Inside an expanding mandrel, steel jaws slide down and are forced outward by slanted slots. In each slot runs a block that stays in place. Design that block.

- Slot: 20.2 mm wide, through a jaw 15 mm thick, slanted 12 degrees from the mandrel's axis. Its ends leave room for a block up to 32 mm long.
- Support: a hardened 12 mm pin, square to the jaw, held in two prongs 16.2 mm apart.
- Load: about 10 kN on one long face, with a heavy roll held level.
- Motion: the jaw slides up to 40 mm past the block, slowly, at each grip and release. It must not stick, because a small air cylinder pulls it back.
- Greased at assembly only; paper and film dust about.
- Six blocks a machine, 180 a year.

The jaw must slide back freely after carrying a roll, so friction and pressure matter more than strength. A round pin alone would touch the slot along a line. A flat block 30 mm long and as thick as the jaw, with 28 mm of flat face between its rounded edges, spreads 10 kN over 420 mm², or 24 MPa. Greased phosphor bronze on hard steel takes that at this speed without galling.

The block is 20 mm wide, which leaves 0.2 mm in the slot and 4 mm of bronze on each side of the pin. On the pin itself the pressure is 56 MPa.

I put no slant on the block. It is a rectangle with rounded corners and one hole square through its middle. The slot turns it to 12 degrees while the pin is pressed in, so all six pieces are identical and no angle has to be machined. The hole is reamed to 11.97 mm for that press fit.

Drawn bar already has good flat faces, so the blocks are sawn off, reamed and rounded at their ends. Left sharp, the edges between the sawn ends and the long faces could carry a burr that takes up the 0.2 mm of play and scrapes off grease that is never renewed. These four edges therefore have a 1 mm radius. It costs 2 mm of flat face, and raises the pressure there only from 22 to 24 MPa.

CAD program (FreeCAD, mm):

```python
"""Wedge block."""

import FreeCAD as App
import Part
from FreeCAD import Vector

JAW_T = 15
WEDGE_PIN = 12
WEDGE_BLOCK = (20, 30)
PIN_PRESS = 0.03
BLOCK_EDGE_R = 1  # where the sawn ends meet the sliding faces: no burr to bind or to scrape off the grease

w, h = WEDGE_BLOCK
block = Part.makeBox(w, h, JAW_T, Vector(-w / 2, -h / 2, -JAW_T / 2))
upright = [e for e in block.Edges if e.BoundBox.ZLength > JAW_T / 2]
block = block.makeFillet(BLOCK_EDGE_R, upright)

# Through hole
pin_hole = Part.makeCylinder((WEDGE_PIN - PIN_PRESS) / 2, JAW_T + 2, Vector(0, 0, -JAW_T / 2 - 1))

result = block.cut(pin_hole)
Part.show(result)
```
